Please design the port that carries a vacuum gauge on a steel tank. The tank is a rectangular tube with a 3 mm wall, and the port goes on one of its narrow faces, which is flat over about 41 mm. The gauge is a 63 mm dial with back entry to EN 837-1: a G1/4B thread 13 mm long, sealed by a ring under its 19 mm hexagon.

The tank is pumped to 0.8 bar below the atmosphere and holds up a panel, so the joint must not leak. People will knock the gauge on site. The tank is painted and stands outdoors. There are two tanks on each lifter, which makes 80 ports a year.

A 3 mm wall holds only about two turns of a G1/4 thread, while the gauge brings 13 mm. The socket therefore stands 9 mm proud of the tank and reaches 4 mm into it, which gives exactly 13 mm of thread, tapped right through.

It is turned from S355 bar, which welds to the tank without trouble. A 22 mm spigot centres it in the tank's hole, and a 28 mm collar sits on the face, with more than 6 mm of flat left on each side for an airtight weld all round. The collar's end gives the 19 mm hexagon's seal ring a flat seat.

The socket is welded on solid, then drilled and tapped. The heat would otherwise distort the thread.

The model, in build123d:

```python
"""Gauge socket."""

from math import radians, tan
from build123d import *

X, Y, Z = Vector(1, 0, 0), Vector(0, 1, 0), Vector(0, 0, 1)
CUT = Mode.SUBTRACT
G14 = (13.16, 1.337, 11.8)
G38 = (16.66, 1.337, 15.25)
TANK_WALL = 3
SOCKET_D = 28
SOCKET_SPIGOT = 22
SOCKET_H = 9


def place(at, z=Z, x=None):
    """A place whose z axis points along z."""
    z = Vector(z)
    return Location(Plane(origin=at, z_dir=z, x_dir=x or (X if abs(z.X) < 0.9 else Y)))


def turned(profile, mode=Mode.ADD, at=Location()):
    """Revolves the points (radius, z) about z."""
    with BuildSketch(Plane(at * Location(Plane.XZ))) as outline:
        Polygon(*profile, align=None)
    revolve(outline.sketch, Axis(at.position, Plane(at).z_dir), mode=mode)


def hole(at, along, d, depth):
    return {"at": list(at), "along": list(along), "d": d, "depth": depth}


def tapped(at, along, thread, length, depth=None):
    """A tapped hole; without a depth it runs through a wall of that length."""
    d, pitch, core = thread
    length = length if depth else length + 2 * pitch + 0.2
    return hole(at, along, core, depth or length + 2 * pitch) | {"tap": d, "pitch": pitch, "tap_depth": length}


def drill(holes):
    """Cuts drilled holes with their 118 degree points; threads are plain at the major diameter."""
    for h in holes:
        r, depth = h.get("ream", h["d"]) / 2, h["depth"]
        mouth = [(h["tap"] / 2, 0), (h["tap"] / 2, h["tap_depth"]), (r, h["tap_depth"])] if "tap" in h else [(r, 0)]
        turned([(0, 0), *mouth, (r, depth), (0, depth + r / tan(radians(59)))], CUT, place(h["at"], h["along"]))


def collar_profile(collar, height, spigot, length, bore):
    """A collar on z = 0 with a chamfered spigot below it."""
    c, s, b = collar / 2, spigot / 2, bore / 2
    outside = [(s - 0.5, -length), (s, 0.5 - length), (s, 0), (c, 0), (c, height - 0.5), (c - 0.5, height)]
    return outside + ([(b + 0.5, height), (b, height - 0.5), (b, 0.5 - length), (b + 0.5, -length)] if bore else [(0, height), (0, -length)])


SOCKET_HOLES, GAUGE_SOCKET_HOLES = ([tapped((0, 0, SOCKET_H), -Z, size, SOCKET_H + TANK_WALL + 1)] for size in (G38, G14))
SOCKET_PROFILE = collar_profile(SOCKET_D, SOCKET_H, SOCKET_SPIGOT, TANK_WALL + 1, 0)
holes = GAUGE_SOCKET_HOLES

with BuildPart() as socket:
    turned(SOCKET_PROFILE)
    drill(holes)

result = socket.part
```
